The thumb's last cage on a powered hand exoskeleton has an arch over the nail and a loop round the fingertip. This part ties the top of the arch to the front of the loop, so that a knock can't fold the arch forward or back. Taken from the last hinge axis, the arch is 1.4 mm wire, centred 12 mm ahead and 14.5 mm up; the loop's front is a straight cross bar of the same wire, 26 mm ahead and 1.85 mm up. The thumb fills the space between them. A fore-and-aft push of 6 N on the arch's top, the digit's full rated load, must not bend the cage for good. One piece a year.

Both neighbours are wires that cross the thumb, so one wire in the thumb's middle plane can touch both. It is hard-drawn 1.4 mm copper, bent and tinned for soldering.

It lies on top of the arch, runs forward, turns down on a 10 mm radius ahead of the nail and hooks under the front bar. The hook touches the bar in front and below, which gives the solder two faces instead of one. At both joints the centres are 1.45 mm apart, which leaves 0.05 mm for solder. Each end reaches 1 mm past the centre of the wire that it joins.

If the arch gave no help at all, 6 N at the top would act 15.5 mm above the hook: 93 N·mm on 0.269 mm³ is 346 MPa, still under the 400 MPa yield. But the solder would let go first. The hook lies round a round bar, so only solder 0.7 mm from the bar's centre stops it from turning: 133 N on about 2 mm² is 67 MPa, and soft solder shears at about 40 MPa.

So the 6 N rests on the arch, and the spine only stiffens it. The arch's two legs are soldered to the sides of the loop, 11.2 mm below its top and 30.2 mm apart. Each takes 3 N: 34 N·mm of bending and at most 45 N·mm of twist, which together count as 52 N·mm of bending, or 192 MPa. That is under half the yield, so the cage doesn't bend for good.

The part in build123d (millimetres):

```python
"""Thumb tip spine."""

import math
from collections import namedtuple
from build123d import *

WIRE = 1.4
SEAM = 0.05  # solder gap
LAP = WIRE + SEAM  # centre to centre of two soldered wires
KINK = 1.5
EYE_R = 1.85
EYE_PLAY = 0.2  # between the two eyes of a hinge
Girth = namedtuple("Girth", "name narrow wide crown keel lean")  # half widths of knuckle ring and middle cage, and of first cage and tip; heights of arches and stirrups; x of the middle stirrup's keel
GIRTHS = ("Little", 10, 13, -11, 12.5), ("", 11.5, 14, -12, 14), ("Thumb", 13.5, 14.5, -12.5, 15)
SLIM, FULL, THICK = (Girth(name, half, half + WIRE + EYE_PLAY, *rest) for name, half, *rest in GIRTHS)  # 18.6, 21.6 and 25.6 clear at the hinges
TIP_ARCH_X = 12
Size = namedtuple("Size", "name girth first middle tip shaft post lever tilt kind")
THUMB = Size("Thumb", THICK, 44, 33, 26, 23.8, (4, 14.5), None, 0, "Long")


def bent(*corners, radius=KINK):
    """The path through corners (x, y, z) or (x, y, z, bend radius)."""
    points = [Vector(*tuple(c)[:3]) for c in corners]
    path, start = [], points[0]
    for before, here, after, corner in zip(points, points[1:], points[2:], corners[1:]):
        r = (*corner, radius)[3]
        a, b = (here - before).normalized(), (after - here).normalized()
        half = math.radians(a.get_angle(b)) / 2
        if half < 1e-4:
            continue
        into, out = here - a * r * math.tan(half), here + b * r * math.tan(half)
        straight = (into - start).dot(a)
        assert straight > -1e-4, f"no room for the bend at {here}"
        if straight > 1e-4:
            path.append(Edge.make_line(start, into))
        path.append(Edge.make_three_point_arc(into, here + (b - a).normalized() * r * (1 / math.cos(half) - 1), out))
        start = out
    return path + [Edge.make_line(start, points[-1])]


RAIL_Z = EYE_R


def spine_path(size):
    over, front = size.girth.crown + LAP, size.tip + LAP
    return bent((TIP_ARCH_X - 1, 0, over), (front, 0, over, 10), (front, 0, RAIL_Z - LAP, LAP), (size.tip - 1, 0, RAIL_Z - LAP))


path = spine_path(THUMB)
d = WIRE
bore = 0

with BuildPart() as part:
    with BuildSketch(Plane(path[0] @ 0, z_dir=path[0] % 0)):
        Circle(d / 2)
        if bore:
            Circle(bore / 2, mode=Mode.SUBTRACT)
    sweep(path=Wire(path))

result = part.part
```
